Eight disposable sets stand side by side in a hand-held tray, and this part steadies their lower ends; the syringes above are clipped in elsewhere and take all forces along the sets. The tray's back is z = 0, with 3.4 mm holes at x ±56, y 7 and 26. The sets' axes lie at z = 18.5, 14.7 mm apart about x = 0. On the first, third, fifth and seventh from the left, a cap 11.5 mm across ends at y = 10, a 9.8 mm body follows to y = 19, a 6 mm neck to y = 23, a 7.6 mm adaptor to y = 28.5, and then it widens to 9.8 again. The others sit 12 mm higher. Sets go in from the front and must stay easy to grasp. Lid walls limit the part to x ±64. Keep it light, for 200 trays a year.

No force runs along the sets here, so open channels do the job. The part is milled from acetal, which is light, slides easily against the plastic sets and needs no coating.

It is 126 x 33 mm and ends at z = 18.5, on the sets' axes, so the front half of each set stays free for the fingers.

Each channel is stepped to the set's shape: 12.2 mm wide for the cap, 10.2 for the body, 8.2 at neck and adaptor. The narrow step starts 0.8 mm above the body's shoulder, so a set cannot sit higher than that. It stops a set less closely on the way down: the lower four can sink about 1.5 mm and the upper four about 7.5 mm before the adaptor's wide part meets it, so the syringes' clips must set the height. Between neighbouring caps 2.5 mm of wall remains. Corners have a 2.1 mm radius for a 4 mm cutter.

A pocket in the back, 100 x 26 and 10.5 deep, takes out about 38 g and leaves a 1.9 mm floor under the caps. The M3 holes are drilled 9 mm deep and stop 3.4 mm below the outer seats.

The part in CadQuery (millimetres):

```python
"""Cartridge holder."""

import cadquery as cq

CASSETTE_DEPTH = 33
TRAY_T = 1.5
TRAY_FACE = CASSETTE_DEPTH - TRAY_T
SETS, SET_PITCH, SET_STAGGER, SET_DEPTH = 8, 14.7, 12, 13
SET_LOW = 250.5
SEATS = [((i - (SETS - 1) / 2) * SET_PITCH, SET_LOW + i % 2 * SET_STAGGER) for i in range(SETS)]
ADAPTOR_END = 99.5
SHOULDER_AT = 103.5
CAP_AT = 112.5
CARTRIDGE_HOLDER_FROM, CARTRIDGE_HOLDER_TO, CARTRIDGE_HOLDER_WIDTH = 128, 161, 126
CARTRIDGE_SEAT, CAP_SEAT, CAP_SEAT_AT = 10.2, 12.2, CAP_AT - 1.5
NECK_SEAT, NECK_SEAT_FROM, NECK_SEAT_TO = 8.2, ADAPTOR_END - 4, SHOULDER_AT - 0.8
CARTRIDGE_POCKET, CARTRIDGE_POCKET_DEPTH = (100, 26), 10.5
CARTRIDGE_SCREWS = [(x, h) for x in (-56, 56) for h in (135, 154)]
PITCH = {2.5: 0.45, 3: 0.5, 4: 0.7, 5: 0.8, 6: 1, 8: 1.25}
TRAY_THREAD = 7.5
INSIDE_CORNER = {3: 1.6, 4: 2.1, 6: 3.2, 10: 5.2}  # radius, by the cutter that leaves it


def above(points, height):
    return [(x, h - height) for x, h in points]


def rounded(width, length, depth):
    """A round-cornered cutter below the origin, with its low edge on y = 0."""
    return (
        cq.Workplane("XY")
        .rect(width, length)
        .extrude(-depth)
        .edges("|Z")
        .fillet(INSIDE_CORNER[4])
        .translate((0, length / 2, 0))
    )


def placed(cutter, points, z):
    """The cutter at each of the points, at height z."""
    return (
        cq.Workplane("XY", origin=(0, 0, z))
        .pushPoints(points)
        .eachpoint(lambda loc: cutter.val().moved(loc), True)
    )


def tapped(points, size, depth):
    """Blind threads up from the back, drilled three pitches deeper."""
    back = cq.Workplane("XY").pushPoints(points)
    thread = back.circle(size / 2).extrude(depth)
    drill = (
        cq.Workplane("XY")
        .pushPoints(points)
        .circle((size - PITCH[size]) / 2)
        .extrude(depth + 3 * PITCH[size])
    )
    return thread.union(drill)


length, face = CARTRIDGE_HOLDER_TO - CARTRIDGE_HOLDER_FROM, TRAY_FACE - SET_DEPTH

holder = cq.Workplane("XY").box(CARTRIDGE_HOLDER_WIDTH, length, face, centered=(True, False, False))

necks = (
    cq.Workplane("XY", origin=(0, length / 2, face))
    .pushPoints([(x, 0) for x, _ in SEATS])
    .rect(NECK_SEAT, length)
    .extrude(-CARTRIDGE_SEAT / 2)
)
below_neck = placed(
    rounded(CARTRIDGE_SEAT, 2 * length, CARTRIDGE_SEAT / 2).translate((0, -2 * length, 0)),
    above(SEATS, CARTRIDGE_HOLDER_FROM + NECK_SEAT_TO),
    face,
)
above_neck = placed(
    rounded(CARTRIDGE_SEAT, length, CARTRIDGE_SEAT / 2),
    above(SEATS, CARTRIDGE_HOLDER_FROM + NECK_SEAT_FROM),
    face,
)
caps = placed(
    rounded(CAP_SEAT, length, CAP_SEAT / 2).translate((0, -length, 0)),
    above(SEATS, CARTRIDGE_HOLDER_FROM + CAP_SEAT_AT),
    face,
)
pocket = (
    cq.Workplane("XY", origin=(0, length / 2, 0))
    .rect(*CARTRIDGE_POCKET)
    .extrude(CARTRIDGE_POCKET_DEPTH)
    .edges("|Z")
    .fillet(INSIDE_CORNER[10])
)

result = (
    holder.cut(necks)
    .cut(below_neck)
    .cut(above_neck)
    .cut(caps)
    .cut(pocket)
    .cut(tapped(above(CARTRIDGE_SCREWS, CARTRIDGE_HOLDER_FROM), 3, TRAY_THREAD))
)
```
